A 20 kg robot needs a lifting eye beside its rim for transport. This piece carries the eye.

Take the midpoint between the two fixing threads as datum, with x outwards. The threads are M4, 15 apart across x, in a flat pad under the robot's base. The pad is 32 wide and runs from x = -8 to 11. The base's rim ends at x = 14.5, slanting by 16°, and the eye has to rise past it. The robot's centre of mass lies some 220 inwards of the datum and less than 100 below the pad. Round it, the top of the base has four M6 threads, 14 deep, for a sling.

The eye is bought: M6 with 8 mm of thread, collar 13, ring 25 across. It may end up turned any way once tight. Allow for jerks of three times the robot's weight, straight up. Hired robots are handled roughly, and people must spot the lifting point at once. 400 a year.

The ring is 25 across and can stop at any angle, so its axis must lie more than 12.5 beyond the rim. I put it at x = 29, which leaves 14.5 x cos 16° = 14.

An upward pull bends the bracket over the pad's outer edge, 18 mm from the eye. Three times 196 N is 590 N, so 10.6 N m on a section of 32 by 8: 31 MPa, little for S235. The thickness of 8 comes from the eye's thread, which then engages over its whole length without a nut.

It is a flat plate, 47 by 32, cut by laser; the two 4.5 mm holes and the M6 thread are then drilled and tapped in a jig. The outer corners are cut off by 8 mm and all corners rounded by 2, since it sticks out where people walk past. It is painted yellow like the base, since red is kept for the lifting points.

This eye only holds a rope that steadies the robot, and a tag on its ring says "Not for lifting". The centre of mass lies 220 + 29 = 249 inwards of the eye and little more than 100 below it at most, so a robot hung from this eye alone tips by more than 60° and pulls it sideways, not straight up as reckoned above.

The lifting points are the four M6 threads on top of the base. I ask the base's designer to put one of these eyes, painted red, into each, and to send a frame for the sling with the robot. The frame's corners lie straight above the eyes, 394 apart at the front, 304 at the rear and 186 from front to rear, and it hangs from a point above the centre of mass. So the sling's legs stay upright and clear of the cover; at 250 long they also keep the frame above the cover's top, which is 190 above the base. Each eye may bear 75 kg upright, or 736 N, so even one alone would take the jerk of 590 N.

CAD program (OpenSCAD, mm):

```openscad
// Transport bracket, for a steadying rope and not for lifting. x runs outwards, and the brief's datum lies at x = 171; z = 0 is the underside, and the top lies against the pad.

$fn = 96;

LIFT_T = 8;
LIFT_W = 32;
LIFT_R = [163, 210];
LIFT_CORNER = 8;
LIFT_EYE_R = 200;
LIFT_SCREW_R = 171;
LIFT_SCREW_GAP = 15;
LIFT_SCREW_D = 4.5;  // M4 clearance
LIFT_EYE_D = 6;  // M6
LIFT_FILLET = 2;
eps = 0.01;

module plan() {
    offset(r = LIFT_FILLET) offset(delta = -LIFT_FILLET)
        polygon([
            [LIFT_R[0], -LIFT_W / 2],
            [LIFT_R[1] - LIFT_CORNER, -LIFT_W / 2],
            [LIFT_R[1], -LIFT_W / 2 + LIFT_CORNER],
            [LIFT_R[1], LIFT_W / 2 - LIFT_CORNER],
            [LIFT_R[1] - LIFT_CORNER, LIFT_W / 2],
            [LIFT_R[0], LIFT_W / 2]
        ]);
}

// Upright holes through the plate, to be subtracted.
module bore(d, places) {
    for (p = places)
        translate([p[0], p[1], -eps])
            cylinder(d = d, h = LIFT_T + 2 * eps);
}

difference() {
    linear_extrude(height = LIFT_T) plan();
    bore(LIFT_SCREW_D, [for (side = [1, -1]) [LIFT_SCREW_R, side * LIFT_SCREW_GAP / 2]]);
    bore(LIFT_EYE_D, [[LIFT_EYE_R, 0]]);
}
```
